This plate carries the robot's cargo body on the chassis. Positions are x/y from the axle's middle, y rearwards, in mm.

Below: M6 posts at ±48/-75 and ±120/135. Above: four uprights at ±159.5/-60 and ±159.5/110, each with two M5 screws 19 apart along y; M6 hinge post at 168/-126 and stop post at 132/-136.3. Passing through: a 24 mm connector at 0/188 and drain pipes, 13.5 across, at ±108/-146.

M3 screws come from below at ±115/-115 and ±190/50, and from above at ±20/-203, ±100/-45, ±100/75, ±81/194, ±89/194, ±74/-113 and ±82/-113.

The covers leave a rounded room 440 wide, 217 ahead and 241 behind. Body and load press with 81 N at each corner, and a guest's push adds 75 at an upright. Drinks may be spilled. 2,000 a year.

The front uprights decide the thickness, for they stand 112 mm from the nearest post. If all 156 N of a corner act there, that is 17.5 N m. Spread over a strip 100 mm wide, 3 mm steel sees about 117 MPa, half of what mild steel bears.

Three millimetres also give an M3 thread six turns, so all the small screws go straight into the plate without nuts. The outline and every hole are laser-cut, the threads are tapped in a jig, and powder coat keeps spilled drinks off the steel.

The outline is nearly round, 434 x 451 mm, to stay inside the covers. Posts, uprights and hinge get clearance holes, since their own ends are threaded. The drain pipes pass holes of 16 mm with room to spare. An opening of 120 x 160 in the middle, where nothing is fixed, saves about 0.44 kg.

The model, in CadQuery:

```python
"""Floor plate."""

import math
import cadquery as cq

WALL = 3
PLATE_Z, PLATE_T = 85, 5  # base plate
POST_L = 154
DECK_T = 3  # deck, floor plate and top plate
PLATE_TOP = PLATE_Z + PLATE_T
DECK_Z = PLATE_TOP + POST_L
DECK_TOP = DECK_Z + DECK_T
FLOOR_Z = DECK_TOP + POST_L
FLOOR_TOP = FLOOR_Z + DECK_T
ROOF_Z = 913
CLEAR = {3: 3.4, 4: 4.5, 5: 5.5, 6: 6.6}


def pair(*points):
    """Each point on the right, then its twin on the left."""
    return [(s * p[0], *p[1:]) for p in points for s in (1, -1)]


def polar(r, degrees, centre=(0, 0)):
    return (centre[0] + r * math.cos(math.radians(degrees)), centre[1] + r * math.sin(math.radians(degrees)))


TRUNK_AT = (0, 188)
APRON_SCREW = (20, -203)
UPRIGHT_X = 159.5
UPRIGHT_YS = (-60, 110)
PORT_PITCH = 19
BAY_FRONT = -139
BEARER_X = 87
BEARER_Y = 15
BEARER_SCREW = (13, 60)
CLIP_HOLE_Y = 16
CLIP_PITCH = 8
COVER_CLIPS = [(85, 210, FLOOR_TOP, 1), (85, 190, ROOF_Z, -1)]
LINER_PAD = (9, 7)  # across, long: the liner's flange stands off its lower clips, and drips into the sill tray
LINER_CLIPS = [(78, BAY_FRONT + WALL + LINER_PAD[1], FLOOR_TOP, 1), (78, BAY_FRONT + WALL, ROOF_Z, -1)]
TRIM_SCREWS = pair((115, -115), (190, 50))
SILL_WALL = 1.6
SILL_DRAINS, STANDPIPE = pair((108, -146)), (10, FLOOR_Z - 6, FLOOR_TOP + 4)  # bore, foot, top
PIVOT = (168, -126)
LOWER_R = 37.5
STOP_POST_ANGLE = 196
STOP_POST = polar(LOWER_R, STOP_POST_ANGLE, PIVOT)
NECK_POSTS = pair((48, -75), (120, 135))


def clip_feet(clips, up, way):
    """Where the angle clips that stand up (or hang down) are screwed to their plate; way is where their cover lies in y."""
    return pair(*[(x + s * CLIP_PITCH / 2, y - way * CLIP_HOLE_Y) for x, y, _, u in clips if u == up for s in (-1, 1)])


UPRIGHTS = pair(*[(UPRIGHT_X, y) for y in UPRIGHT_YS])
UPRIGHT_SCREWS = [(x, y + s * PORT_PITCH / 2) for x, y in UPRIGHTS for s in (-1, 1)]
BAY_BEARER_SCREWS = pair(*[(BEARER_X + BEARER_SCREW[0], BEARER_Y + s * BEARER_SCREW[1]) for s in (-1, 1)])
CONNECTOR_D = 24

window = cq.Workplane("XY").center(0, 40).rect(120, 160).extrude(DECK_T).edges("|Z").fillet(25)

result = (
    cq.Workplane("XY")
    .center(0, (236 - 215) / 2)
    .rect(2 * 217, 236 + 215)
    .extrude(DECK_T)
    .edges("|Z and <Y")
    .fillet(213)
    .edges("|Z and >Y")
    .fillet(200)
    .cut(window)
    .faces(">Z")
    .workplane(origin=(0, 0, DECK_T))
    .pushPoints([TRUNK_AT])
    .hole(CONNECTOR_D + 0.3)
    .pushPoints(SILL_DRAINS)
    .hole(STANDPIPE[0] + 2 * SILL_WALL + 2.8)
    .pushPoints(NECK_POSTS + [PIVOT, STOP_POST])
    .hole(CLEAR[6])
    .pushPoints(UPRIGHT_SCREWS)
    .hole(CLEAR[5])
    .pushPoints(TRIM_SCREWS + pair(APRON_SCREW) + BAY_BEARER_SCREWS + clip_feet(COVER_CLIPS, 1, 1) + clip_feet(LINER_CLIPS, 1, -1))
    .hole(3)
)
```
